- Seals a hollow cast pedestal, which carries a motor's power socket, to the top of the motor housing.
- Against dust and water jets, with some oil; the housing reaches about 83 °C.
- Datum: the socket's centreline, with "front" toward the shaft end.
- Pedestal foot: from 27.1 behind to 31.1 in front, 47.2 wide. Its hollow leaves a rim 3.0 wide at the back and at least 3.3 elsewhere.
- Housing: flat on top, between two lengthwise grooves 46 apart, whose edges are rounded by 0.4. A cable window, 21 wide, opens it from 16.3 to 23.3 behind.
- Four bare metal feet, 6.3 across, at ±14.7 both ways, hold the pedestal 0.8 off the housing. They carry the screws' force and the earth contact.
- Two 3 mm pegs stand 25.5 in front, at ±14.
- The gasket is fitted to the pedestal before the pedestal is lowered onto the housing.
- 10,000 a year.

The gap is fixed at 0.8 by metal feet, so the rubber only has to be a little thicker. From 1.0 mm sheet it is squeezed by a fifth, however hard the screws are pulled. Common sheet may be 0.2 thinner, though, and would then not be squeezed at all. So the sheet must be ordered at 1.0 ±0.1, adhesive included, which gives a squeeze of 11 to 27%. NBR stands the oil, and a flat shape needs no more than a steel-rule die.

It is a plain frame, 57 x 46 outside and 3.1 wide. The 46 is the distance between the housing's grooves; wider rubber would hang over them and seal nothing there. The frame stays 0.6 inside the edge of the foot. It has no holes to place it, so the sheet is self-adhesive on one face and sticks to the foot.

Everything else lies within the opening. The feet clear the rubber by 2 mm at the sides and the pegs by 0.4 at the front. The window ends 0.1 short of the rubber at the back. So the frame has no screw holes to seal, and no rubber gets under the feet.

The model, in CadQuery:

```python
"""Pedestal gasket."""

import cadquery as cq

GASKET_T = 1.0
PEDESTAL_W = 46
PEDESTAL_BACK = 26.5
PEDESTAL_NOSE = 30.5
PEDESTAL_EDGE = 0.8


def pedestal_level(back, nose, wide, r, height):
    return (
        cq.Workplane("XY")
        .center((nose - back) / 2, 0)
        .rect(nose + back, wide)
        .extrude(height)
        .edges("|Z")
        .fillet(r)
    )


GASKET_WEB = 3.1


def pedestal_gasket():
    """A narrow frame: the screws close it down to the pedestal's feet."""
    outer = pedestal_level(PEDESTAL_BACK, PEDESTAL_NOSE, PEDESTAL_W, PEDESTAL_EDGE, GASKET_T)
    inner = pedestal_level(
        PEDESTAL_BACK - GASKET_WEB,
        PEDESTAL_NOSE - GASKET_WEB,
        PEDESTAL_W - 2 * GASKET_WEB,
        1.5,
        GASKET_T,
    )
    return outer.cut(inner)


result = pedestal_gasket()
```
